Three motor leads, each 1.7 mm in diameter and spaced 1.8 mm apart, lie on the flat top of a quadcopter's arm. They need protection from twigs and from the propeller above, and the pilot wants to see whether they are damaged.

The arm's strut is 8 mm wide. Measured from the motor's axis, it is free from 17 to 72 mm; the motor's guard lies at one end and the body plate at the other. The blades pass about 18 mm above the strut. No holes may be made in the strut, and the cover must come off when an arm is changed. We build 3,000 craft with four arms each, so 12,000 a year, and there is no money for a mould.

The section is the same from end to end, so this can be a length of extruded channel, sawn to 44 mm. Clear polycarbonate lets the pilot inspect the leads and stands up to knocks.

The channel is 8 mm wide, flush with the strut, and 4.2 mm high. With 0.8 mm walls the inside is 6.4 mm wide; the three leads take 2 × 1.8 + 1.7 = 5.3 mm. Both upper edges are bevelled, by 1.8 mm outside and 1.3 mm inside, so that twigs slide off and the wall stays even.

The two lower edges stand on the strut and are stuck there with tape. They offer 2 × 0.8 × 44 = 70 mm² of bond, little enough to peel off by hand.

CAD program (CadQuery, mm):

```python
"""Wire cover. x = 0 is its end nearest the body, 64.5 mm from the motor's axis, and x runs toward the motor; z = 0 is the strut's top."""

from math import radians, tan
import cadquery as cq

COVER_L = 44
COVER_W = 8
COVER_H = 4.2
COVER_WALL = 0.8
COVER_BEVEL = 1.8


def cover_section():
    half, inner = COVER_W / 2, COVER_W / 2 - COVER_WALL
    bevel = COVER_BEVEL - COVER_WALL * tan(radians(22.5)) * 2 ** 0.5
    ceiling = COVER_H - COVER_WALL
    right = [(inner - bevel, ceiling), (inner, ceiling - bevel), (inner, 0), (half, 0), (half, COVER_H - COVER_BEVEL), (half - COVER_BEVEL, COVER_H)]
    return right + [(-y, z) for y, z in reversed(right)]


cover = cq.Workplane("YZ").polyline(cover_section()).close().extrude(COVER_L)

result = cover
```
